Operators read 0 to 10 kPa from this face, clockwise over 270° with the gap at the bottom. They need a mark every 0.2 kPa, at least 3 mm apart, every fifth one bolder. The permitted error, 0.15 kPa either way, is to be shown at zero. A black pointer 38 mm long sweeps in front.

From the pointer's axis, y up:

- The pointer's 3.4 mm hub passes through the centre.
- The movement supports the dial on a 5.9 mm seat at (0, 10) and two collars with M2 threads at (±6, -23).
- A zero screw's head, 5.6 mm across, stands at (0, -19). A screwdriver must reach it with the dial fitted.
- The dial enters through an 89.5 mm case mouth and is seen through an 85.6 mm opening, which should hide its edge.

It carries only itself. The gauge may weigh 0.65 kg in all, so keep it light. Behind glass, -60 to +60 °C, 8,000 a year.

Fifty divisions over 270° are 5.4° each, so 3 mm between marks needs a radius of at least 32 mm. The ticks run from 35 to 39 mm, where they are 3.3 mm apart at the inner ends.

Every fifth mark has a block 1.5 mm wide added inside it, from about 31 to 35 mm. At zero, a short band across the mark shows the permitted error. Its strokes are 4.3 mm long and, with the 0.3 mm round ends of the grooves, reach 2.45 mm to each side: 2.45/34.9 rad is 4.0°, or 0.15 kPa. Strokes of 4.8 mm would reach 2.7 mm, or about 0.16 kPa. That is some 9% too much, and a pointer just out of tolerance would still stand within the band.

The disc is 87.5 mm across. It passes the case mouth with 1 mm all round and hides its edge behind the opening. In 5052 aluminium, 0.91 mm thick, it weighs about 14 g; steel would be 42 g.

It is blanked flat, engraved with V grooves 0.52 mm deep, and painted white with black filling. Figures and unit are still to be added.

The screw holes are 2.1 mm, so the scale can turn by only 0.1/12 rad, about 0.5°. A 6 mm hole leaves the zero screw free, and a 5 mm one clears the hub.

The model, in FreeCAD:

```python
"""Dial."""

import math
import FreeCAD as App
import Part
from FreeCAD import Vector

M2 = 2
CLOSE = 0.1  # play of the holes that locate a piece
ZERO_Y = -19
DIAL_D, DIAL_T, DIAL_HOLE = 87.5, 0.91, 5
ZERO_HOLE, DIAL_SCREW_X, DIAL_SCREW_Y = 6, 6, -23
SWEEP, DIVISIONS, MAJOR_EVERY, SCALE_R = 270, 50, 5, 39
TICK_L, MAJOR_L, TICK_W, TICK_VEE, HATCH = 4, 3.6, 0.6, 60, 0.45
BAND_R, BAND_L = 34.9, 4.3  # tolerance band at zero; the grooves' round ends bring it to 0.15 kPa either way
DIAL_SCREWS = [(x, DIAL_SCREW_Y) for x in (-DIAL_SCREW_X, DIAL_SCREW_X)]
ZERO_ANGLE, DIVISION = 90 + SWEEP / 2, SWEEP / DIVISIONS
TICK_DEPTH = TICK_W / 2 / math.tan(math.radians(TICK_VEE / 2))
TICK = [((SCALE_R - TICK_L, 0), (SCALE_R, 0))]
MAJOR = [((SCALE_R - TICK_L - MAJOR_L, y), (SCALE_R - TICK_L if y else SCALE_R, y)) for y in (-HATCH, 0, HATCH)]
BAND = [((BAND_R + x, -BAND_L / 2), (BAND_R + x, BAND_L / 2)) for x in (-HATCH, 0, HATCH)]
X, Z = Vector(1, 0, 0), Vector(0, 0, 1)


def engraved(strokes):
    """The room of V grooves below z = 0."""
    vee = Part.Face(Part.makePolygon([
        Vector(0, -TICK_W / 2, 0),
        Vector(0, 0, -TICK_DEPTH),
        Vector(0, TICK_W / 2, 0),
        Vector(0, -TICK_W / 2, 0),
    ]))
    half_cone = Part.makeCone(0, TICK_W / 2, TICK_DEPTH, Vector(0, 0, -TICK_DEPTH), Z, 180)
    grooves = []
    for start, end in strokes:
        along = Vector(*end) - Vector(*start)
        run = X * along.Length
        groove = vee.extrude(run).multiFuse([
            half_cone.rotated(Vector(), Z, 90),
            half_cone.rotated(Vector(), Z, -90).translated(run),
        ])
        place = App.Placement(Vector(*start), App.Rotation(X, along))
        grooves.append(groove.transformed(place.toMatrix()))
    return grooves[0].multiFuse(grooves[1:]) if len(grooves) > 1 else grooves[0]


def hole(diameter, x=0, y=0):
    """The room of a hole through the dial."""
    return Part.makeCylinder(diameter / 2, DIAL_T + 2, Vector(x, y, -1))


tick, major, zero = engraved(TICK), engraved(MAJOR), engraved(MAJOR + BAND)
dial = Part.makeCylinder(DIAL_D / 2, DIAL_T)
holes = [hole(DIAL_HOLE), hole(ZERO_HOLE, 0, ZERO_Y)]
holes += [hole(M2 + CLOSE, x, y) for x, y in DIAL_SCREWS]
dial = dial.cut(holes)
marks = [zero] + [tick if k % MAJOR_EVERY else major for k in range(1, DIVISIONS + 1)]
dial = dial.cut([
    mark.transformed(App.Placement(Vector(0, 0, DIAL_T), App.Rotation(Z, ZERO_ANGLE - k * DIVISION)).toMatrix())
    for k, mark in enumerate(marks)
])

result = dial.removeSplitter()
Part.show(result)
```
